- Keeps hands and loose cables out of a pair of open spur gears that drive a robot's lift.
- Datum: axis of the 40 mm lift shaft, 60 above the floor plate; distances along it start at the motor bracket's face, which closes that side from 17 behind the shaft back.
- Wheel: 114 over its teeth, on the shaft, which is 45 thick on the bracket's side of it. Pinion: 87 over its teeth, 91 behind the shaft and 24.5 above it.
- Both have teeth from 12 to 37 along the shaft, and hubs to 52, where the pinion's own shaft ends too.
- A frame plate stands 59 ahead of the shaft and ends 48 above it. A cable window in it, from 50 below the shaft to 12 above, lies in front of the gears and ends 35 along the shaft.
- Two ribs, one 97 to 117 behind the shaft and one 56 to 76 ahead of it, begin 63 along it. The mast's shoe lies on them, 60 above the shaft, and begins 75 along it. The mast's lowest rung crosses 200 above the shaft, from 46 to 76 behind it.
- Cables cross 100 above the shaft. Some dip to 22 above it, 68 along, on their way out to the mast.
- It goes on after shaft and gears are in, and must come off without moving them.
- No load but a hand's push. 300 a year.

The bracket closes one side behind the shaft, and the guard adds a top and one wall, and ahead of the bracket a front and a second side. It is 1.5 mm S235 sheet, laser cut: one sheet is bent twice, and a second, bent once, is welded into it before both are zinc plated.

The top lies 74 above the shaft, 6 over the pinion's teeth. The wall stands 57 from the bracket, 5 beyond the pinion's shaft. The sheet is 202 long and ends 10 behind the pinion.

A slot 46 wide, open at the bottom, lets the guard drop over the 40 mm shaft with 3 to spare each side. It can be lifted off with the gears in place. Once the mast stands, the cables over it must be freed first, the shoe overhangs the foot by 10, and the lowest rung lets the guard rise by only 124. With the fork up, the guard is raised by 111 to 118, past the pinion's hub, and drawn 12 toward the motor; then it is raised to between 121 and 124, over the ribs, and comes out forward under the rung.

The foot turns outward by 28 and takes two M6 screws, one on each side of the slot. At both ends the foot is cut away 3 short of the ribs.

The front edge stops 57 ahead of the shaft, 2 behind the frame plate. A top and one wall alone would not keep hands out. In the window the teeth run 2 behind the frame plate, and 76 is open between that plate and the bracket. Over the frame plate there is a gap 26 high, under the shaft the slot is open 46 wide and 40 high, and the rear end is open 57 wide.

The second sheet closes what lies above the shaft's axis. Its front comes down 3 behind the frame plate, to 4 below that plate's upper edge. Its side runs from there to 5 past the bracket's front edge, and has a half-round cut 3 clear of the 45 mm shaft. It ends at the axis, so the guard still drops on, and when the guard is drawn toward the motor it passes 20 over the bracket.

What lies lower, and the rear end, can't come off with the guard: it would catch on the shaft or the bracket. So the frame's designer is asked to end the window 5 short of the bracket's face, which leaves the cables 180 of its 220, and to weld three upright plates, 3 thick, to the floor plate. The first is 81 wide and 57 high, and runs from the frame plate to 22 behind the shaft, 2 to 5 along it; its top is hollowed 3 clear of the 45 mm shaft. Behind that it runs on, 30 high, up to the third plate: the bracket's foot is bent to a radius of 26 outside, and would else leave a hole 10 wide at the floor, 10 from the wheel's teeth. The second is 42 wide and 46 high, and stands in the guard's slot, 56 to 59 along; its top is hollowed 3 clear of the 40 mm shaft. The third is 55 wide and 136 high, and closes the rear end from 3 to 58 along. It stands 148 behind the shaft, 3 from the guard and 13 from the pinion's teeth, so that the motor can still draw back 10 out of mesh.

The gaps are then 4 at most, but for some of 6 beside the shaft in the slot and where the foot is cut away, and those are at least 20 from the teeth. ISO 13857 asks for 2 and 10. The guard keeps hands out only together with these plates and the shorter window.

The part in build123d (millimetres):

```python
"""Gear guard, drawn where it stands in the robot: the lift shaft's axis runs along y at x = 228, z = 100, the motor bracket's face is at y = 215, and +x is behind the shaft."""

import math
from build123d import *

CLEAR = {3: 3.4, 4: 4.5, 5: 5.5, 6: 6.6, 8: 9, 10: 11, 12: 13.5}  # ISO 273 medium
PLATE = 10
FLOOR_Z = 30
FLOOR_TOP = FLOOR_Z + PLATE
RIB_X, RIB_T = (152, 325), 20
HEAD_X = 228
LIFT_X = HEAD_X
LIFT_Z = 100
LIFT_BAR, GEAR_SEAT = 45, 40
GUARD_T, GEAR_GUARD, GEAR_GUARD_SCREWS = 1.5, (171, 373, 215, 272, 174), [(190, 290), (262, 290)]  # the guard: from x, to x, from y, to y, top
SECOND_SHEET = (250, 144, 1)  # welded in ahead of the bracket: to x, the underside of its front, and its step in from the guard's edges, for the weld
X, Y, Z = Vector(1, 0, 0), Vector(0, 1, 0), Vector(0, 0, 1)
FOOT = (Align.CENTER, Align.CENTER, Align.MIN)
CUT = Mode.SUBTRACT


def on(point, up=Z, x=None):
    """The place at a point, with its z along up."""
    return Plane(Vector(point), x_dir=x or (Y if abs(Vector(up).normalized().X) > 0.9 else X - Vector(up).normalized() * Vector(up).normalized().X), z_dir=up).location


def outline(corners):
    """A flat face through corners (u, v) or (u, v, radius)."""
    points, runs, edges = [Vector(*c[:2]) for c in corners], [], []
    for k, (corner, p) in enumerate(zip(corners, points)):
        a, b = (points[k - 1] - p).normalized(), (points[(k + 1) % len(points)] - p).normalized()
        r, half = corner[2] if len(corner) > 2 else 0, math.radians(a.get_angle(b)) / 2
        runs.append((p + a * (r / math.tan(half)), p + (a + b).normalized() * (r / math.sin(half) - r), p + b * (r / math.tan(half))) if r else (p, None, p))
    for (start, middle, end), following in zip(runs, runs[1:] + runs[:1]):
        if middle is not None:
            edges.append(Edge.make_three_point_arc(start, middle, end))
        if (following[0] - end).length > 1e-6:
            edges.append(Edge.make_line(end, following[0]))
    face = Face(Wire(edges))
    return face if face.normal_at().Z > 0 else -face


def folded(line, t, r=None):
    """The corners of a bent strip: one face follows the line, and the metal lies to its left. r, or a corner's third number, is the inside radius."""
    points, near, far = [Vector(*p[:2]) for p in line], [], []
    for k, p in enumerate(points):
        before, after = (p - points[k - 1] if k else points[1] - p).normalized(), (points[k + 1] - p if k + 1 < len(points) else p - points[k - 1]).normalized()
        left = Z.cross(before + after).normalized()
        q, turn, inside = p + left * (t / left.dot(Z.cross(before))), before.cross(after).Z, line[k][2] if len(line[k]) > 2 else r or t
        near.append((p.X, p.Y, inside + t * (turn > 0) if abs(turn) > 1e-6 else 0))
        far.append((q.X, q.Y, inside + t * (turn < 0) if abs(turn) > 1e-6 else 0))
    return near + far[::-1]


def box_of(u0, u1, v0, v1, r=0):
    return [(u0, v0, r), (u1, v0, r), (u1, v1, r), (u0, v1, r)]


def prism(axis, corners, start, end, mode=Mode.ADD):
    """Sketches the corners square to an axis (X: y, z; Y: x, z; Z: x, y) and extrudes them along it."""
    plane = {"X": Plane.YZ.offset(start), "Y": Plane.XZ.offset(-start), "Z": Plane.XY.offset(start)}[axis]
    with BuildSketch(plane) as sketch:
        add(outline(corners))
    extrude(sketch.sketch, amount=end - start, dir={"X": X, "Y": Y, "Z": Z}[axis], mode=mode)


def bosses(d, points, along, length, mode=Mode.ADD):
    with Locations(*[on(p, along) for p in points]):
        Cylinder(d / 2, length, align=FOOT, mode=mode)


def holes(d, points, along, depth):
    bosses(d, points, along, depth, CUT)


(x0, x1, y0, y1, top), r = GEAR_GUARD, GEAR_SEAT / 2 + 3
end, low, inset = SECOND_SHEET
with BuildPart() as part:
    # the second sheet; it is drawn half a thickness into the first, so that they join
    prism("Z", folded([(x0 + inset, y1 + GUARD_T / 2), (x0 + inset, y0 + inset), (end, y0 + inset)], GUARD_T), LIFT_Z, top + GUARD_T / 2)
    prism("X", box_of(y0 + 5, y1 + 5, 0, low), x0, x0 + 10, CUT)  # its front stays clear of the wheel
    holes(LIFT_BAR + 6, [(LIFT_X, y0, LIFT_Z)], Y, 5)  # its side drops over the shaft's thick part
    prism("X", folded([(y0, top), (y1, top), (y1, FLOOR_TOP), (y1 + 28, FLOOR_TOP)], GUARD_T), x0, x1)
    prism("Y", box_of(LIFT_X - r, LIFT_X + r, 0, LIFT_Z + r, r), y1 - 5, y1 + 30, CUT)  # it drops over the shaft
    for u0, u1 in ((x0 - 10, RIB_X[0] + RIB_T + 3), (RIB_X[1] - 3, x1 + 10)):  # the foot stays clear of the ribs
        prism("Y", box_of(u0, u1, 0, FLOOR_TOP + 6, 2), y1 - 5, y1 + 30, CUT)
    holes(CLEAR[6], [(x, y, FLOOR_TOP) for x, y in GEAR_GUARD_SCREWS], Z, GUARD_T)

result = part.part
```
